Background: a powered thigh is made of two housings that slide apart to suit the patient. This cover closes the front of the knee housing and bridges the gap to the hip housing.

Distances run up the thigh from the knee axis:
- A guard ends at 21 mm, its outside 2.1 mm below this cover. The knee housing ends at 118 mm and has M3 threads at 30 and 110 mm, 27 mm either side of the middle.
- The hip housing's cover begins at 120 mm (short thigh) to 240 mm (long thigh), 2.1 mm below this cover.
- A 2 mm glide strip goes underneath, on 2.5 mm pins: six on the middle line from 83 mm, 24 mm apart, and two at 242 mm, 14 mm either side.
- A foam wiper lies underneath at 248 to 254 mm. Side seals reach 35 mm either side.
- A 10 mm plug sits at 59 mm.
- The patient may lean on it anywhere with 500 N.
- Hands touch the edges.
- 120 needed yearly.

The hard case is the longest thigh. The cover then spans 122 mm, from the knee housing to the hip's cover. With 500 N in the middle, the bending moment is 500 × 122 / 4 = 15 N m. A plate 70 mm wide and 2 mm thick, less one pin hole, sees about 340 MPa. Common 5052-H32 sheet yields near 190, so I use 7075-T6. The plate may sag up to about 6 mm, which needs a test.

It stays flat, so laser cutting gives the whole shape. It runs from 21.4 mm, 0.4 mm past the guard's end and 2.1 mm above it, to 255 mm, just past the wiper. The 70 mm width covers both side seals. Four 3.4 mm holes take the M3 screws, one 10 mm hole the plug, and eight 2.5 mm holes the pins. Tumbling takes the edges off before anodising.

The part in build123d (millimetres):

```python
"""Knee front cover."""

from functools import cache
from build123d import *

CLEAR = {3: 3.4, 4: 4.5, 5: 5.5, 6: 6.6}  # ISO 273 medium
PLUG_X = 59
PLUG_HOLE = 10
PLATE_OUT = 32
COVER_T = 1.5
KNEE_COVER_T = 2
GUARD_LAP = 21
SEAM = 0.4
KNEE_COVER_SCREWS = (30, 110)
EDGE_Z = 27
KNEE_COVER_L, KNEE_COVER_W = 255, 70
COVER_PINS, COVER_PIN_D = [(x, 0) for x in range(83, 204, 24)] + [(242, -14), (242, 14)], 2.5
SLEEVE_PLAY = 0.5
SERVO_X = 76
SUB = Mode.SUBTRACT
DOWN = (Align.CENTER, Align.CENTER, Align.MAX)
Z = Vector(0, 0, 1)


def level(points, z):
    return [(x, y, z) for x, y in points]


def facing(point, out):
    return Plane(origin=point, z_dir=out).location


def holes(mouths, d, depth, out=Z, sink=0):
    """Holes in a face that looks toward out, countersunk to the diameter sink."""
    with Locations(*[facing(mouth, out) for mouth in mouths]):
        Cylinder(d / 2, depth, align=DOWN, mode=SUB)
        if sink:
            Cone(d / 2, sink / 2, (sink - d) / 2, align=DOWN, mode=SUB)


def rect(x0, x1, y0, y1, r=0):
    with BuildSketch(mode=Mode.PRIVATE) as outline:
        with Locations(((x0 + x1) / 2, (y0 + y1) / 2)):
            RectangleRounded(x1 - x0, y1 - y0, r) if r else Rectangle(x1 - x0, y1 - y0)
    return outline.sketch


def prism(sketch, z0, z1, mode=Mode.ADD, plane=Plane.XY):
    """Extrudes a sketch from z0 to z1 of a plane."""
    extrude(plane.offset(z0) * sketch, z1 - z0, dir=plane.z_dir, mode=mode)


def flat_cover(length, screws, row=(), t=COVER_T, width=2 * (PLATE_OUT - SLEEVE_PLAY)):
    """It carries either a servo board, on a row of screws, or the plug of a brake's release cord."""
    with BuildPart() as cover:
        prism(rect(GUARD_LAP + SEAM, length, -width / 2, width / 2, 1.5), 0, t)
        holes([(x, s * EDGE_Z, t) for x in screws for s in (-1, 1)] + [(SERVO_X + x, 0, t) for x in row], CLEAR[3], t)
        if not row:
            holes([(PLUG_X, 0, t)], PLUG_HOLE, t)
    return cover.part


@cache
def make_knee_front_cover():
    blank = flat_cover(KNEE_COVER_L, KNEE_COVER_SCREWS, t=KNEE_COVER_T, width=KNEE_COVER_W)
    with BuildPart() as cover:
        add(blank)
        holes(level(COVER_PINS, KNEE_COVER_T), COVER_PIN_D, KNEE_COVER_T)
    return cover.part


result = make_knee_front_cover()
```
